- Wipes and oils the ball track of a linear slide as the slider passes over it.
- The track is a gothic arch, two flanks of 2.6 mm radius for a 5 mm ball, which bears on them at 45 degrees and is drawn with 0.015 mm of play. Datum: a point 6 mm behind the line of ball centres.
- Lives in a flat pocket 18.4 wide and 3.2 thick, from 4.1 behind the datum to 4.2 in front. The pocket opens to the track through a mouth 5.4 wide.
- A spring 3 mm across pushes it at the track from behind, with 1.8 N when new.
- Must keep touching after 0.8 mm of wear, counted along the spring's push, and must not fall out when the slider leaves the rail.
- Moves both ways at up to 500 mm/s, in factory dust.
- 12,000 a year.

It has to give off oil for years and rub without scoring steel, so it is moulded in polyethylene compounded with oil.

The nose is a disc of 2.515 mm radius, centred on the line of ball centres, so it touches both flanks where a ball would. Its edges have 0.8 mm chamfers on both sides, so it climbs into the rail from either direction.

Behind a neck 4 mm wide the body spreads to 18 mm, with 0.2 mm of play at each side. These shoulders can't pass the 5.4 mm mouth, which keeps the piece in its pocket off the rail. They start 0.8 mm short of the pocket's front, exactly the wear allowed. As the flanks bear at 45 degrees, that is 0.57 mm off the nose where it touches each of them. A thickness of 3 mm leaves 0.2 mm to slide freely.

CAD program (CadQuery, mm):

```python
"""Guide lubricator."""

import cadquery as cq

BALL_D = 5
BALL_PLAY = 0.015
TURN_R = 6  # from the datum, X = 0, to the line of ball centres
PAD_T, PAD_HALF, PAD_BACK, PAD_FRONT, PAD_NECK = 3, 9, -3.6, 3.4, 2  # thickness, half the width, back and front from the datum, half the neck
PAD_WEAR = 0.8

r = BALL_D / 2 + BALL_PLAY

pad = (
    cq.Workplane("XY", origin=(PAD_BACK, 0, 0))
    .box(PAD_FRONT - PAD_BACK, 2 * PAD_HALF, PAD_T, centered=(False, True, False))
    .edges("|Z")
    .fillet(0.8)
)
neck = cq.Workplane("XY").box(TURN_R - 1, 2 * PAD_NECK, PAD_T, centered=(False, True, False))

# the chamfers lead it into the rail from either side
ball = (
    cq.Workplane("XY", origin=(TURN_R, 0, 0))
    .circle(r)
    .extrude(PAD_T)
    .edges("%CIRCLE")
    .chamfer(PAD_WEAR)
)

result = pad.union(neck).union(ball)
```
